Two of these hang from a centrifuge's lid, and a motor-driven hook grips each to keep the lid shut. All heights are above the hook's shaft.

The lid's steel plate has its top face at 72 and is 3 mm thick; the catch is to be welded to it. Below, it drops through a 21 × 18 mm slot in the deck. The hook's claw is 6 mm thick and swings through the catch's middle, between radius 21 and 29. Its hub has a radius of 12.

A 5 mm proximity sensor at height 16.5 looks at the catch's side edge. Its face is 9 mm from the catch's centre line and its range 1.5 mm. It should see the catch only over the last 3 mm of closing.

Together the two normally hold about 35 N plus the gasket's push. A burst rotor would pull far harder; tests will show how much, so keep the load path straight. Spills reach it. 5,000 a year.

A flat part in one plane keeps the pull straight, so I cut a T from 4 mm stainless steel 304. It needs no bend and no coating, and tumbling takes off the burrs.

The T's head is 40 mm wide and 7 mm high and lies on top of the lid's plate. The stem passes down through a 17.2 × 4.2 mm slot in the plate. A pull on the lid presses the head onto the plate; the weld only has to keep it there.

The stem is 17 mm wide, which puts its edge 0.5 mm from the sensor. It ends at height 13.5. That is 3 mm below the sensor's centre, and 1.5 mm clear of the hook's hub.

An eye 8 mm wide lets the claw through with 1 mm on each side. It leaves two sides of 4.5 × 4 mm, or 36 mm² together. At a yield of about 210 MPa they hold some 7.5 kN. The bar under the eye, which the claw holds, is 7.4 mm high.

The head yields sooner, because its two 11.5 mm ends bend. Each is 7 mm high and 4 mm thick and starts to yield at 210 × 4 × 7² / 6, or about 6,860 N mm. If the plate pushes evenly along them and the weld is not counted, that is a pull of some 2.4 kN. So count on 2.4 kN for the catch, not 7.5 kN. If the burst tests show a harder pull, the head must be made higher.

That alone helps only up to some 3.2 kN, because the bar under the eye bends too. It starts to yield at 210 × 4 × 7.4² / 6, or about 7,670 N mm. If it merely rests on the middles of the eye's two sides, 12.5 mm apart, and the claw pushes evenly over 6 mm, half the pull has a lever of 6.25 − 1.5, or 4.75 mm. The bar can't grow between the claw and the hub. For more than 3.2 kN the whole catch must therefore be thicker as well, and the plate's slot wider to match.

The part in FreeCAD (millimetres):

```python
"""Catch. A flat T, y up from the hook's shaft. Its head lies on the lid plate, so that a pull presses it onto the plate; the hook passes through its eye."""

import math

import FreeCAD as App
import Part
from FreeCAD import Vector

PLATE_Z = 309
PLATE_T = 3
PLATE_TOP = PLATE_Z + PLATE_T
LOCK_Z = 240
LOCK_T = 4
HOOK_T = 6
CLAW_R = (21, 29)
CATCH_W, CATCH_END, CATCH_HEAD = 17, 13.5, (40, 7)


def upright_edges(shape, y):
    """The edges along z at the given y."""
    return [e for e in shape.Edges
            if e.BoundBox.ZLength > LOCK_T / 2 and abs(e.CenterOfMass.y - y) < 1e-4]


seat, (head, high) = PLATE_TOP - LOCK_Z, CATCH_HEAD
side = [(CATCH_W / 2, CATCH_END), (CATCH_W / 2, seat), (head / 2, seat), (head / 2, seat + high)]
points = [Vector(x, y, 0) for x, y in side + [(-x, y) for x, y in side[::-1]]]
catch = Part.Face(Part.makePolygon(points + points[:1])).extrude(Vector(0, 0, LOCK_T))
catch = catch.makeFillet(3, upright_edges(catch, CATCH_END))
catch = catch.makeFillet(2, upright_edges(catch, seat + high))

eye_y = math.sqrt(CLAW_R[0] ** 2 - LOCK_T ** 2 / 4)
eye = Part.makeBox(HOOK_T + 2, CLAW_R[1] + 2 - eye_y, LOCK_T, Vector(-HOOK_T / 2 - 1, eye_y, 0))

result = catch.cut(eye)
Part.show(result)
```
